The upper strip of a delivery robot's front carries the emergency stop. Please design that strip.

x runs from the middle, negative on the left for someone in front; heights are above ground. The frame's recess is 296 mm wide and ends at z 850 with corners of 32 radius. A perforated panel fills it up to z 788. Behind your part, the frame gives a seat 12 mm wide along the top and both sides, but none along the lower edge.

The frame has 3.6 mm holes at (±45, 844) and upright slots of 3.6 x 12 at (±142.5, 800). Behind them a spanner can reach; from the front no fixings should show.

The stop switch fits a 16 mm panel hole and has a 40 mm head. It belongs at the upper left, with 8 mm or more between head and edge. People slap it, so allow 200 N. Rain reaches it. 40 a year.

The slap decides where the switch goes. The lower edge has no support, so I put the switch in the upper left corner, at (-115, 818). There the seat is 21 mm away at the side and 20 at the top, and takes most of the blow. The head keeps about 12 mm to the top and side, where it follows the corner's curve, and almost 10 to the lower edge.

The strip is 295.4 x 61.4 mm, which leaves a seam of 0.3 mm to the recess. Its upper corners have a radius of 31.7. It is flat 5052, 1.5 mm thick, so laser cutting is all the forming it needs, and powder coat keeps the rain off.

The switch's hole is 16.2 mm. Four 3 mm holes take flush M3 studs that are pressed in and pass through the frame's holes and slots, with nuts behind. So the front stays smooth, and the slots take up small errors in the frame.

CAD program (build123d, mm):

```python
"""Top panel."""

from build123d import *

BODY_X = 250
SEAM = 0.3
JAMB_Z0, JAMB_Z1 = 436, 815  # the surround is printed in four sections
PANEL_T = 1.5
PANEL_X = 148
PANEL_Z0 = 345
PANEL_Z1 = 850
PANEL_R = 32
GRILLE_Z1 = 788
STUD_X, STUDS_Z, HEAD_STUDS = 142.5, (451, 752), [(-45, 844), (45, 844)]  # flush studs behind the front panels
STOP_BUTTON = (115, 818)
X, Y, Z = Vector(1, 0, 0), Vector(0, 1, 0), Vector(0, 0, 1)
CUT, KEEP = Mode.SUBTRACT, Mode.INTERSECT
ON_END = (Align.CENTER, Align.CENTER, Align.MIN)


def across(axis, at):
    """The sketch plane across an axis: (y, z) across x, (x, z) across y, (x, y) across z."""
    return {"x": Plane.YZ.offset(at), "y": Plane.XZ.offset(-at), "z": Plane.XY.offset(at)}[axis]


def outline(corners):
    """A sketch through corners (u, v), or (u, v, radius) where they are rounded."""
    with BuildSketch() as sketch:
        Polygon(*[corner[:2] for corner in corners], align=None)
        for u, v, radius in [corner for corner in corners if len(corner) == 3]:
            fillet(sketch.vertices().sort_by_distance((u, v, 0))[0], radius)
    return sketch.sketch


def both_sides(half):
    """The corners of one side, followed by their mirror image."""
    return half + [(-u, *rest) for u, *rest in half[::-1]]


def prism(axis, start, end, shape, mode=Mode.ADD):
    sketch = outline(shape) if isinstance(shape, list) else shape
    extrude(across(axis, start) * sketch, amount=end - start, dir={"x": X, "y": Y, "z": Z}[axis], mode=mode)


def block(x0, x1, y0, y1, z0, z1, mode=Mode.ADD):
    with Locations(((x0 + x1) / 2, (y0 + y1) / 2, (z0 + z1) / 2)):
        Box(abs(x1 - x0), abs(y1 - y0), abs(z1 - z0), mode=mode)


def seats(way, points):
    return [Plane(point, z_dir=way).location for point in points]


def level(points, z):
    return [(x, y, z) for x, y in points]


def bosses(diameter, length, way, points, mode=Mode.ADD):
    with Locations(*seats(way, points)):
        Cylinder(diameter / 2, length, align=ON_END, mode=mode)


def holes(diameter, depth, way, points):
    bosses(diameter, depth, way, points, CUT)


def panel_outline(grow):
    x, z0, z1 = PANEL_X + grow, PANEL_Z0 - grow, PANEL_Z1 + grow
    return both_sides([(x - 8, z0, 6), (x, z0 + 8, 6), (x, z1, PANEL_R + grow)])


def panel_blank(z0, z1):
    """An end panel lying flat: x across, y the height."""
    prism("z", 0, PANEL_T, panel_outline(-SEAM))
    block(-BODY_X, BODY_X, z0, z1, 0, PANEL_T, KEEP)


TOP_STUDS = [(side * STUD_X, JAMB_Z0 + JAMB_Z1 - STUDS_Z[0]) for side in (-1, 1)] + HEAD_STUDS

with BuildPart() as panel:
    panel_blank(GRILLE_Z1 + SEAM, PANEL_Z1)
    holes(16.2, PANEL_T, Z, [(-STOP_BUTTON[0], STOP_BUTTON[1], 0)])  # 16 mm panel hole, IEC 60947-5-1
    holes(3, PANEL_T, Z, level(TOP_STUDS, 0))

result = panel.part
```
